Over the last joint of a finger, a sensing glove has a linkage whose longest member ties three other links together and leads a cable past them. Its pivots lie at (0, 0), (22, 0) and (37.8, -2.2) mm, each between cheeks 8.2 mm apart on a 1.99 mm pin with two flanged bushes (4 mm outside, flanges 0.5 mm thick), and a flat cable 2.4 mm wide crosses it near both ends, held there by rubber collars 4.3 mm across and 2 mm long whose middles are 5.7 mm from the first and from the last pivot. A 10 N push at the fingertip loads the last pivot with 20 N square to the member; 600 are made a year, and cutters under 3 mm are kept for shallow cuts.

Three reamed bush seats must stay parallel in a slender piece, so I mill it from 7075-T6. The barrels are 5.6 mm across and 7 mm wide; with the bush flanges they measure 8.0 mm in the 8.2 mm rooms.

Between the barrels run bars 3 mm deep, straight from pivot to pivot, which gives the 8° bend at the middle one. The cable needs the middle plane, so a window 3.8 mm wide splits each bar into two 1.6 mm rails. A 3 mm cutter passes through it.

The rails are the weak section. The moment peaks at the middle pivot with 20 N × 16 mm and falls to nothing at the first. At the edge of the window just before the middle pivot, 320 × 18.4 / 22 / 4.8 mm³ gives 56 MPa, a ninth of the yield.

Where the collars sit, the window widens into a round eye of 4.2 mm. That squeezes the rubber by 0.1 mm, so the collar stays put without glue, and 1.4 mm of rail is left at each side.

CAD program (CadQuery, mm):

```python
"""DIP long rocker."""

import math
import cadquery as cq

INNER = 3.5  # half the width of a barrel
BAR = 3.0  # depth of a bar
BARREL_R = 2.8
WINDOW = 3.8  # between a rocker's two rails
WINDOW_END = 3.6  # from a pivot to the window
BLEND = 2.1  # inside corners, for a 4 mm cutter
BLOCK = 11.5
EYE_AT = 5.7
EYE_D = 4.2
LEAD_IN = 0.3
BUSH_D = 4.0
ROCKER = 22
UPPER = 16
KINK = 8


def polar(length, angle):
    return cq.Vector(length * math.cos(math.radians(angle)), length * math.sin(math.radians(angle)))


def eyed_window(eye, end):
    """Between a rocker's rails, from the eye to the middle of the window's far end, milled along Y."""
    room = cq.Workplane("XZ").workplane(offset=-BLOCK)
    slot = room.center((eye + end) / 2, 0).slot2D(abs(end - eye) + WINDOW, WINDOW).extrude(2 * BLOCK)
    upright = room.center(eye, 0).circle(EYE_D / 2).extrude(2 * BLOCK)
    return slot.union(upright)


foot = cq.Vector(0, 0)
knee = cq.Vector(ROCKER, 0)
top = knee + polar(UPPER, -KINK)
pivots = [(p.x, p.y) for p in (foot, knee, top)]

# bars and barrels
lower = cq.Workplane("XY").workplane(offset=-INNER)
upper = cq.Workplane(cq.Plane(origin=(top.x, top.y, -INNER), xDir=knee - top, normal=(0, 0, 1)))
link = (
    lower.rect(ROCKER, BAR, centered=(False, True)).extrude(2 * INNER)
    .union(upper.rect(UPPER, BAR, centered=(False, True)).extrude(2 * INNER))
    .union(lower.pushPoints(pivots[:2]).circle(BARREL_R).extrude(2 * INNER))
    .union(upper.circle(BARREL_R).extrude(2 * INNER))
    .edges("|Z").fillet(BLEND)
)

# reamed through holes with a lead-in at both mouths
link = link.faces(">Z").workplane(origin=(0, 0, 0)).pushPoints(pivots).hole(BUSH_D)
link = link.faces("<Z or >Z").edges(cq.selectors.RadiusNthSelector(0)).chamfer(LEAD_IN)

# windows, each with an eye at its outer end
inset = WINDOW_END + WINDOW / 2
link = link.cut(eyed_window(EYE_AT, knee.x - inset))
link = link.cut(eyed_window((top - polar(EYE_AT, -KINK)).x, knee.x + inset))

result = link
```
